In a robot joint, this part holds a frameless motor and the front bearing of its shaft true to a strain wave gear, within 0.015 mm. Distances run back from the gear's face.

- Gear: Ø89.99 mm pilot, 2.5 high; four M4 threads on Ø107 at 15°, 105°, 195° and 285°.
- Front bearing: 47 outside, 7 wide, its front at 5.7, with a 1.2 mm wave washer before it.
- Stator: Ø100, from 18 to 38; its end turns add 5.5 at each end, and its leads leave sideways at −30°.
- Rear plate at 47: Ø100.05 pilot, 2.5 long; M3 studs on Ø107 at 60°, 180° and 300° may protrude slightly.

The whole slides through a Ø115 bore. The motor reacts 5.4 N m at peak and heats up. 1,000 are made yearly.

Everything that must run true is a bore on one axis, so I turn the part from 6061 bar, which also leads the motor's heat away. Gear pilot, bearing seat and stator bore are held to H6, the last two coaxial with the first within 0.015 mm.

The outside is Ø114.5, to pass the Ø115 bore. The stator is bonded into Ø100.06 against a step at 18 mm, and the same bore centres the rear plate. In front of the step, a Ø98 bore gives the end turns room.

The bearing sits in a Ø47 seat 7 mm deep, whose lip backs the wave washer.

Four long screws clamp plate and housing to the gear through Ø4.8 holes. These just fit the 7.2 mm wall, with about 1 mm of metal on either side. Three blind holes give the studs room, and a slot 12 mm wide lets the leads out.

The model, in CadQuery:

```python
"""Large motor housing. The brief's distances run toward -z from gear_back, at z = 29; gear_face is the gear's other side, at its output."""

from math import cos, radians, sin
import cadquery as cq

PILOT = 3  # depth of the recess for the gear's pilot
BOND = 0.06  # play of a seat with retaining compound
LEAD = 0.5  # lead-in chamfer
EDGE = 0.3  # broken edge
BEARING_WIDTH = 7  # 6806 and 6807
POST_ANGLES = (60, 300, 180)
TIE_SCREW_ANGLES = (15, 105, 195, 285)
MOTOR_LEAD_ANGLE = -30

front = 90  # to the face that the output carries

# Output flange
flange_t = 12
flange_recess = 4

# Strain wave gear unit, size 32
gear_d = 115
motor_pilot_d = 90
gear_face = front - flange_t + flange_recess
gear_back = gear_face - 53

# Motor
can_d = gear_d - 0.5
post_r = 53.5
stator_d, stack = 100, 20
winding = 5.5
lead_slot = 12
bearing_d = 47
motor_m = 4
can_floor = gear_back - PILOT - 1.5 - BEARING_WIDTH
stack_front = can_floor - 1 - winding
stack_back = stack_front - stack
plate_front = stack_back - winding - 1
can_back = plate_front - 2.5


def polar(r, angle):
    return r * cos(radians(angle)), r * sin(radians(angle))


def around(r, angles):
    return [polar(r, angle) for angle in angles]


lip, recess = can_floor + BEARING_WIDTH, gear_back - PILOT
can_r, pilot_r, bearing_r = can_d / 2, motor_pilot_d / 2, bearing_d / 2
stator_r = (stator_d + BOND) / 2

can = (
    cq.Workplane("XZ")
    .polyline([
        (can_r - LEAD, can_back), (can_r, can_back + LEAD),
        (can_r, gear_back - EDGE), (can_r - EDGE, gear_back),
        (pilot_r + EDGE, gear_back), (pilot_r, gear_back - EDGE),
        (pilot_r, recess), (bearing_r - 2.5, recess),
        (bearing_r - 2.5, lip), (bearing_r, lip),
        (bearing_r, can_floor + LEAD), (bearing_r + LEAD, can_floor),
        (stator_d / 2 - 1, can_floor), (stator_d / 2 - 1, stack_front),
        (stator_r, stack_front),
        (stator_r, can_back + EDGE), (stator_r + EDGE, can_back),
    ])
    .close()
    .revolve(360, (0, 0, 0), (0, 1, 0))
)

# way out for the motor's leads
lead_way = (
    cq.Workplane("XY")
    .box(12, lead_slot, stack_back - can_back, centered=(True, True, False))
    .translate((post_r, 0, can_back))
    .rotate((0, 0, 0), (0, 0, 1), MOTOR_LEAD_ANGLE)
)

# tie screw holes
tie_holes = (
    cq.Workplane("XY", origin=(0, 0, can_back))
    .pushPoints(around(post_r, TIE_SCREW_ANGLES))
    .circle((motor_m + 0.8) / 2)
    .extrude(gear_back - can_back)
)

# room for the standoffs' studs
stud_holes = (
    cq.Workplane("XY", origin=(0, 0, can_back))
    .pushPoints(around(post_r, POST_ANGLES))
    .circle((motor_m + 0.8) / 2)
    .extrude(3)
)

result = can.cut(lead_way).cut(tie_holes).cut(stud_holes)
```
